Job: to carry a robot's forearm on the bearing and reducer of its roll axis. Datum: the rear face, z 0, forward positive, in mm.

- Behind: a clamp ring, drawn on by eight M5 screws on a 57 circle that reach 11.5 in.
- Bearing inner ring: bore 70, front face at z 8, to be held endwise.
- Reducer output: eight M4 threads, 7 deep, on a 46 circle, beginning at z -10. Screws are put in from the front.
- Fixed retainer round the part: bore 91, from z 8 to 15.8.
- Forearm neck: face at z 28, bore 66 × 4 deep, four M6 screws on a 90 circle reaching 10 in, one 4 mm dowel on the same circle at 45°.
- A cable tube, 19.55 outside, is pressed into the middle.
- A 4 mm key in the rim marks zero.
- Load: about 270 N m of bending and 74 N m of twist at peak.
- 1,200 are needed yearly.

Everything here is round and shares one axis, so the part is turned from 6061-T6 bar. Aluminium is strong enough: 270 N m on the 90 mm circle pulls the worst M6 by about 3 kN, over 10 mm of thread.

From the rear, a 70 mm journal 8 mm long enters the bearing, and a 78 mm shoulder holds its ring. The part stays 78 mm through the retainer's 91 mm bore, then widens to a 106 mm rim at z 17.5, leaving 1.7 mm to the retainer. The rim is 10.5 mm thick and takes the neck's screws. A spigot of 66 mm, 3 mm high, centres the neck.

The M4 screws sit in deep counterbores that end 9 mm from the rear face, so 25 mm screws reach the reducer. A 7 mm web holds the cable tube; ahead of it the bore opens to 32 mm. The dowel hole clocks the neck, and a 4 mm slot takes the zero key.

The model, in OpenSCAD:

```openscad
// Roll flange.

$fn = 96;
eps = 0.01;

LEAD_IN = 0.5;
PLAY = 0.04;  // off the diameter of a pilot
PUSH = 0.01;  // off a journal (g6), or on a seat (G7)
M5_PITCH = 0.8;
M5_TAP_DRILL = 4.2;
M4_CLEAR = 4.5;
M4_HEAD = 7;  // ISO 4762
UNIT_OUT = 19;
UNIT_OUT_PCD = 46;
ROLL_BEARING = [70, 100, 13];
NECK_DOWEL = [4, 12, 5];  // diameter, length, length that stands out
WRIST_GAUGE = 4;
BLOCK_FRONT = 142;
UNIT_X = 105;
ROLL_ZERO_R = 50.5;
NECK_FROM = 162;
NECK_D = 106;
NECK_PILOT = 66;
NECK_PCD = 90;

ROLL_FACE = UNIT_X + UNIT_OUT;
ROLL_BEARING_X = BLOCK_FRONT - ROLL_BEARING[2];
ROLL_CLAMP_T = 10;
ROLL_CLAMP_PCD = 57;
ROLL_SHOULDER = 78;
ROLL_GRIP = 19;
ROLL_RIM = 10.5;
ROLL_FLANGE_X = ROLL_FACE + ROLL_CLAMP_T;
ROLL_FLANGE_L = NECK_FROM - ROLL_FLANGE_X;
ROLL_WEB = 7;

SEAT_R = (ROLL_BEARING[0] - PUSH) / 2;
SEAT_END = ROLL_BEARING_X + ROLL_BEARING[2] - ROLL_FLANGE_X;
PILOT_R = (NECK_PILOT - PLAY) / 2;
TOP = ROLL_FLANGE_L + 3;
WEB_BORE = 19.5;
BORE = 32;

module ring(pcd, count, start = 0) {
    for (k = [0 : count - 1])
        rotate(start + 360 * k / count)
            translate([pcd / 2, 0, 0])
                children();
}

// A hole down from z = top.
module hole(d, top, depth, through = false) {
    low = top - depth - (through ? eps : 0);
    translate([0, 0, low])
        cylinder(d = d, h = top + eps - low);
}

// A blind thread up from z = 0, with the point of its tap drill.
module blind_thread(d, core_d, depth, pitch) {
    core = core_d / 2;
    end = depth + 2.5 * pitch;
    rotate_extrude()
        polygon([
            [0, -eps], [d / 2, -eps], [d / 2, depth],
            [core, depth], [core, end], [0, end + 0.6 * core]
        ]);
}

// The turned piece, with a lead-in on each edge that stands out.
module blank() {
    c = LEAD_IN;
    shoulder = ROLL_SHOULDER / 2;
    rim = NECK_D / 2;
    rim_z = ROLL_FLANGE_L - ROLL_RIM;
    web = WEB_BORE / 2;
    bore = BORE / 2;
    rotate_extrude($fn = 192)
        polygon([
            // outside
            [SEAT_R - c, 0], [SEAT_R, c], [SEAT_R, SEAT_END],
            [shoulder - c, SEAT_END], [shoulder, SEAT_END + c], [shoulder, rim_z],
            [rim - c, rim_z], [rim, rim_z + c],
            [rim, ROLL_FLANGE_L - c], [rim - c, ROLL_FLANGE_L],
            [PILOT_R, ROLL_FLANGE_L], [PILOT_R, TOP - c], [PILOT_R - c, TOP],
            // inside
            [bore + c, TOP], [bore, TOP - c], [bore, ROLL_WEB],
            [web + c, ROLL_WEB], [web, ROLL_WEB - c], [web, c], [web + c, 0]
        ]);
}

module zero_slot(length, width, depth) {
    translate([-length / 2, -ROLL_ZERO_R - depth - 1, ROLL_FLANGE_L - ROLL_RIM / 2 - width / 2])
        cube([length, depth + 1, width]);
}

module roll_flange() {
    difference() {
        blank();

        // M5 threads
        ring(ROLL_CLAMP_PCD, 8, 22.5)
            blind_thread(5, M5_TAP_DRILL, 13, M5_PITCH);

        // M4 holes and counterbores
        ring(UNIT_OUT_PCD, 8) {
            hole(M4_CLEAR, TOP, TOP, through = true);
            hole(M4_HEAD + 1, TOP, NECK_FROM + 3 - ROLL_FACE - ROLL_GRIP);
        }

        // M6 threads
        ring(NECK_PCD, 4)
            hole(6, ROLL_FLANGE_L, ROLL_RIM, through = true);

        // dowel hole
        ring(NECK_PCD, 1, 45)
            hole(NECK_DOWEL[0], ROLL_FLANGE_L, NECK_DOWEL[1] - NECK_DOWEL[2]);

        zero_slot(WRIST_GAUGE, 18, NECK_D / 2 - ROLL_ZERO_R);
    }
}

roll_flange();
```
